Wanted: the nodding part of a robot's wrist, which carries the hand and its motor. Origin: nod axis, along y, at mid-plane; x toward the tool. All in mm.

- It nods ±120° in a fork gap 68 wide, whose root lies 64 behind the axis. From 26 above and below the axis the root slopes back, to 80 at 52.
- Drive side: reducer output at y 29, Ø38, eight M3 on 26, with a Ø16 spigot 3 long. The Ø50 reducer housing reaches y 32.
- Other side: ball bearing 25 × 37 × 7, starting at y −33. Two motor leads come in through it.
- Hand: seats at x 56 with a Ø58 spigot 3 long; four M3 at y ±13.1, z ±32.5.
- Hand motor: 40 square, from x 53 back to −1, with plugs standing 6 above its top.
- Zero: with the hand straight, a Ø3 pin through the fork's drive side enters this part at x 37, z 14.
- Peak torque 19 N m; dry, dusty air.
- 400 a year, from a foundry that sets few risers.

The motor fills most of this part, so the part is a thick-walled cup, open at the front: a cored sand casting in A356. The outside is a round-ended barrel 82 across, cut flat to 66 wide. That leaves 1 mm to each side of the fork, and its 41 mm back clears the fork's root. The front rim comes closest: nodded 120°, it reaches 56 × cos 60° + 41 × sin 60° = 63.5 behind the axis, at a height of 28. The sloping root lies 65.2 back there, so 1.7 mm is left, or 1.5 mm square to the slope.

The room is 45 wide and 56 high. The motor needs 40 across, and 20 + 6 = 26 above the axis with its plugs, of the 28 there. The room's corners have 12 mm radii, so the heavy side walls feed each other and few risers are needed.

Reducer spigot and bearing must share one axis. The Ø16 pilot and the bearing seat are therefore bored in one holding, from the bearing's side. The seat is 1 mm deeper than the bearing, for a wave spring. The output screws are driven through that same opening, before the bearing goes in.

The part in FreeCAD (millimetres):

```python
"""Wrist body."""

import math
import FreeCAD as App
import Part
from FreeCAD import Vector

WALL = 5
LEAD = 0.5  # lead-in of bores and spigots
ZERO_PIN = 3
PITCH = {3: 0.5}
CLEAR = {3: 3.4}

# Strain wave reducer. Its flange seats on z = 0, the output looks up and the input down.
J5_UNIT = {"body": 50, "above": 12, "out": 38, "out_pcd": 26, "out_screws": 8}  # flange and body lie the other way round
NOSE_OUT = 3
J5_BEARING = (25, 37, 7)
FLOAT = 1
RING_PLAY = 0.03
J5_SEAT = 41
J5_ZERO = (37, 14)
WRIST_D = 82
WRIST_HALF = 33
WRIST_FRONT = 56
WRIST_ROOM = (-22.5, 22.5, 28, 12)
J5_SPIGOT = 16
NOSE_SPIGOT = 58
NOSE_PCD = 70
WAYS = {"+X": Vector(1, 0, 0), "+Y": Vector(0, 1, 0), "-Y": Vector(0, -1, 0)}
CENTRE = [(0, 0)]


def tan(degrees):
    return math.tan(math.radians(degrees))


def point(way, level, spot=(0, 0)):
    """The point at that level of an axis; spot gives the other two coordinates, in their usual order."""
    if way[1] == "X":
        return Vector(level, spot[0], spot[1])
    return Vector(spot[0], level, spot[1])


def seat(way, level, spot=(0, 0)):
    """The place whose z axis looks that way."""
    return App.Placement(point(way, level, spot), App.Rotation(Vector(0, 0, 1), WAYS[way]))


def circle_of(pcd, count):
    turns = [math.radians(180 / count + 360 * k / count) for k in range(count)]
    return [(pcd / 2 * math.cos(t), pcd / 2 * math.sin(t)) for t in turns]


def revolved(wire, axis):
    solid = Part.Face(wire).revolve(Vector(0, 0, 0), axis, 360)
    if solid.Volume < 0:
        solid.reverse()
    return solid


def turned(profile):
    """A half section (radius, level), turned about an axis."""
    points = [Vector(r, 0, z) for r, z in profile]
    return revolved(Part.makePolygon(points + points[:1]), Vector(0, 0, 1))


def placed(tool, way, top, spots):
    """Copies of a cutter, each in its place."""
    return [tool.transformed(seat(way, top, spot).toMatrix()) for spot in spots]


def bore(way, top, floor, d, spots=CENTRE, fit=False, through=False):
    """A round pocket from the level top to the level floor, with a lead-in if it is a fit."""
    r, deep, clear = d / 2, abs(top - floor) + through, 10
    mouth = [(r, -LEAD), (r + 2 * LEAD, LEAD), (r, LEAD)] if fit else []
    return placed(turned([(0, -deep), (r, -deep), *mouth, (r, clear), (0, clear)]), way, top, spots)


def blind(way, top, floor, d, drill, beyond, spots):
    """A tapped or reamed hole of nominal size d; the drill goes beyond its floor."""
    deep = abs(top - floor)
    drilled = deep + beyond  # Depth of the drill's full diameter.
    tool = turned([
        (0, -drilled - drill / 2 * tan(20)),
        (drill / 2, -drilled),
        (drill / 2, -deep),
        (d / 2, -deep),
        (d / 2, 4),
        (0, 4),
    ])
    return placed(tool, way, top, spots)


J5_OUT = J5_SEAT - J5_UNIT["above"]
NOSE_SCREWS = [(side * NOSE_PCD / 2 * math.sin(math.radians(22)), up * NOSE_PCD / 2 * math.cos(math.radians(22))) for side in (-1, 1) for up in (-1, 1)]
WRIST_CUTS = [
    # J5 housing room
    bore("+Y", WRIST_HALF, J5_OUT + NOSE_OUT - 0.6, J5_UNIT["body"] + 2),
    # J5 seat
    bore("+Y", J5_OUT + NOSE_OUT - 0.6, J5_OUT, J5_UNIT["out"] + 1),
    # J5 pilot
    bore("+Y", J5_OUT, WRIST_ROOM[1], J5_SPIGOT, fit=True, through=True),  # finished from the bearing's side, in line with its seat
    # J5 output
    bore("+Y", J5_OUT, WRIST_ROOM[1], CLEAR[3], circle_of(J5_UNIT["out_pcd"], J5_UNIT["out_screws"]), through=True),
    # zero hole
    blind("+Y", WRIST_HALF, WRIST_HALF - 5, ZERO_PIN, ZERO_PIN - 0.2, 1, [J5_ZERO]),
    # screw seat
    bore("-Y", -WRIST_HALF, J5_OUT - 4.5, J5_BEARING[1] - 3.5),
    # bearing
    bore("-Y", -WRIST_HALF, J5_BEARING[2] + FLOAT - WRIST_HALF, J5_BEARING[1] + RING_PLAY, fit=True),
    # nose pilot
    bore("+X", WRIST_FRONT, WRIST_FRONT - 3.5, NOSE_SPIGOT, fit=True),
    # nose
    blind("+X", WRIST_FRONT, WRIST_FRONT - 8, 3, 3 - PITCH[3], 3 * PITCH[3], NOSE_SCREWS),
]


def capsule(r, front):
    a, b, c, d = Vector(0, r, 0), Vector(front, r, 0), Vector(front, 0, 0), Vector(-r, 0, 0)
    middle = Vector(-r * math.cos(math.pi / 4), r * math.sin(math.pi / 4), 0)
    wire = Part.Wire([
        Part.LineSegment(a, b).toShape(),
        Part.LineSegment(b, c).toShape(),
        Part.LineSegment(c, d).toShape(),
        Part.Arc(d, middle, a).toShape(),
    ])
    return revolved(wire, Vector(1, 0, 0))


def wrist_body():
    sides = Part.makeBox(3 * WRIST_D, 2 * WRIST_HALF, 2 * WRIST_D, Vector(-WRIST_D, -WRIST_HALF, -WRIST_D))
    return capsule(WRIST_D / 2, WRIST_FRONT).common(sides)


def wrist_core():
    near, far, high, corner = WRIST_ROOM
    long = WRIST_D + WRIST_FRONT + 25
    room = Part.makeBox(long, far - near, 2 * high, Vector(-WRIST_D, near, -high))
    room = room.makeFillet(corner, [e for e in room.Edges if abs(e.BoundBox.XLength - long) < 0.01])
    return room.common(capsule(WRIST_D / 2 - WALL, WRIST_FRONT + 30))


part = wrist_body().cut(wrist_core())
for tools in WRIST_CUTS:
    for tool in tools:
        part = part.cut(tool)

result = part.removeSplitter()
Part.show(result)
```
